Two polyimide-insulated wires, each 0.4 mm thick, come out of a piezo motor through a 3.4 mm plastic-lined bore in its aluminium end plate, and a tug on them must not reach the brittle piezo. This part sits on the plate, turns the wires from the bore's axis to +x and anchors them against 20 N, about what breaks the pair. Measured from the bore's centre on the plate's outer face, the plate ends at x 8 mm and y ±7.5 mm and is 4 mm thick, the flange of a screw bush begins at x −9.5 mm, and a fixed post, put on after this part and its screws, overhangs the plate as far as x −5 mm at a height of 4.5 mm; the part works at 1e-7 mbar, and 600 are made a year.

The wires are anchored with epoxy, because a screw pinching 0.4 mm wires could cut their insulation. They rise into a pocket 4.5 mm across and 1.8 mm deep, which gives them room to turn, and leave through a groove 1.5 mm wide and 1.5 mm deep. A 3 mm port above the groove lets the epoxy in after the clamp is fitted. About 5 mm of both wires is bonded: 20 N / (2 x π x 0.4 x 5 mm²) = 1.6 MPa.

Three M1.6 countersunk screws hold the clamp, 4.8 mm from its centre. The groove takes the fourth quarter. Their heads lie flush, so the 2.7 mm thick body passes under the post with 1.8 mm to spare.

The body is 14.4 mm across, which keeps it inside the plate's edges, and has four round notches between the screws and the groove. It is milled from aluminium 6061-T6, which gives off very little gas in vacuum and expands with the plate.

CAD program (OpenSCAD, mm):

```openscad
// Cable clamp. The origin is on the screw bush's axis, at the plate's outer face;
// the wires' bore is centred at x = CLAMP_X.

$fn = 96;

CLEAR = 1.8;  // clearance hole for an M1.6 screw
CLAMP_X = 16;
CLAMP_D = 14.4;
CLAMP_T = 2.7;
CLAMP_HOLES = 4.8;
CLAMP_PORT = 3;
NOTCH_AT = 5.2;
NOTCH_R = 2.6;
CSK_D = 3.6;
WIRE_HOLE = 4.5;
WIRE_ROOM = 1.8;
WIRE_W = 1.5;
WIRE_H = 1.5;
CLAMP_SCREWS = [[CLAMP_X, -CLAMP_HOLES], [CLAMP_X - CLAMP_HOLES, 0], [CLAMP_X, CLAMP_HOLES]];
eps = 0.01;

module outline() {
    difference() {
        circle(d = CLAMP_D);
        for (x = [-NOTCH_AT, NOTCH_AT], y = [-NOTCH_AT, NOTCH_AT])
            translate([x, y]) circle(r = NOTCH_R);
    }
}

// 90 degree countersink, with its top at z = CLAMP_T
module screw_hole() {
    csk_h = (CSK_D - CLEAR) / 2;
    translate([0, 0, -eps])
        cylinder(h = CLAMP_T + 2 * eps, d = CLEAR);
    translate([0, 0, CLAMP_T - csk_h])
        cylinder(h = csk_h + eps, r1 = CLEAR / 2, r2 = CSK_D / 2 + eps);
}

module clamp() {
    difference() {
        translate([CLAMP_X, 0, 0])
            linear_extrude(CLAMP_T) outline();

        translate([CLAMP_X, 0, -eps]) {
            cylinder(h = WIRE_ROOM + eps, d = WIRE_HOLE);
            // lead groove, potted through the port
            translate([0, -WIRE_W / 2, 0])
                cube([CLAMP_D, WIRE_W, WIRE_H + eps]);
        }

        translate([CLAMP_X + CLAMP_HOLES, 0, -eps])
            cylinder(h = CLAMP_T + 2 * eps, d = CLAMP_PORT);

        for (p = CLAMP_SCREWS)
            translate(p) screw_hole();
    }
}

clamp();
```
